The temperature station of a soldering robot is a box 120 mm wide and 293 mm high. Its front carries what the operator reads and presses. 300 a year. Datum: mid-width, z up from the box's underside.

- Box: side lips 17 mm wide behind the panel, with M3 nuts at x ±50, z 11.5, 146.5 and 281.5. The panel may not reach past the box's edges. The box's floor and lid, both 2 mm sheet, reach forward under and over it, so it has to fit between z 2 and z 291.
- Display: snaps into 53 × 35.
- Three keys: 10 mm threads, nuts 13 mm across the flats.
- Mains rocker: snaps into 28 × 22, reaches 33 mm back, and needs a wall of 2 mm.
- Free depth behind the panel: 40 mm.
- The panel is touchable metal or plastic near mains wires. If it is metal, it needs its own M4 earth point inside, with nothing to undo from outside.
- A finger presses with 25 N.

The rocker's barbs ask for a 2 mm wall, so the panel is 2 mm sheet. Nothing needs a bend: the box's lips give the depth. I laser-cut it from 5052 aluminium and powder-coat it. Over the 100 mm between screws, 25 N on the roughly 75 mm of metal left between display and rocker, less a key's hole, bends it 25 × 100³/(48 × 70,000 × 50) = 0.15 mm.

It measures 114 × 287 mm, 3 mm inside the box all round, so small errors in the folded sides don't show as an overhang. At the top and bottom that leaves 1 mm to the lid and the floor.

The display sits on top at z 226, with the keys right below it at z 187. At 19.5 mm pitch their nuts leave room for a spanner. The rocker stands upright at x 29, z 107, well away from the keys, so it isn't hit by mistake.

A 4 mm hole at (−25, 60) takes a flush self-clinching stud for the earth wire. The coating is masked there to leave bare metal.

The part in FreeCAD (millimetres):

```python
"""Station front."""

import FreeCAD as App
import Part
from FreeCAD import Vector


def grid(first, second):
    return [(a, b) for a in first for b in second]


def both(size, about=0):
    return (about - size, about + size)


def row(pitch, count, about=0):
    return [about + pitch * (k - (count - 1) / 2) for k in range(count)]


CLEAR = {2: 2.4, 3: 3.4, 4: 4.5, 5: 5.5, 6: 6.6, 8: 9}
STUD = (4, 10)
THICK = 2
KEY_D = 10
ROCKER_HOLE = (28, 22)
STATION_W = 120
STATION_H = 293
PANEL_RIM = 3
PANEL_SCREWS = grid(both(50), row(135, 3, STATION_H / 2))
DISPLAY_Z, DISPLAY_HOLE, KEY_Z, KEY_X, STATION_ROCKER = 226, (53, 35), 187, row(19.5, 3), (29, 107)
FRONT_EARTH = (-25, 60)


def panel(x, z, r=0):
    """A plate between the limits x and z, with corners of radius r."""
    plate = Part.makeBox(x[1] - x[0], THICK, z[1] - z[0], Vector(x[0], -THICK, z[0]))
    if r:
        plate = plate.makeFillet(r, [e for e in plate.Edges if e.BoundBox.YLength > THICK / 2])
    return plate


def discs(pattern, d):
    return [Part.makeCylinder(d / 2, THICK, Vector(x, 0, z), Vector(0, -1, 0)) for x, z in pattern]


def station_panel():
    plate = panel(both(STATION_W / 2 - PANEL_RIM), (PANEL_RIM, STATION_H - PANEL_RIM), 1)
    return plate.cut(discs(PANEL_SCREWS, CLEAR[3]))


holes = discs(grid(KEY_X, [KEY_Z]), KEY_D + 0.2)
holes += discs([FRONT_EARTH], STUD[0])  # flush earth stud
holes.append(panel(both(DISPLAY_HOLE[0] / 2), both(DISPLAY_HOLE[1] / 2, DISPLAY_Z)))
holes.append(panel(both(ROCKER_HOLE[1] / 2, STATION_ROCKER[0]),
                   both(ROCKER_HOLE[0] / 2, STATION_ROCKER[1]), 1.6))
front = station_panel().cut(holes)

result = front
Part.show(result)
```
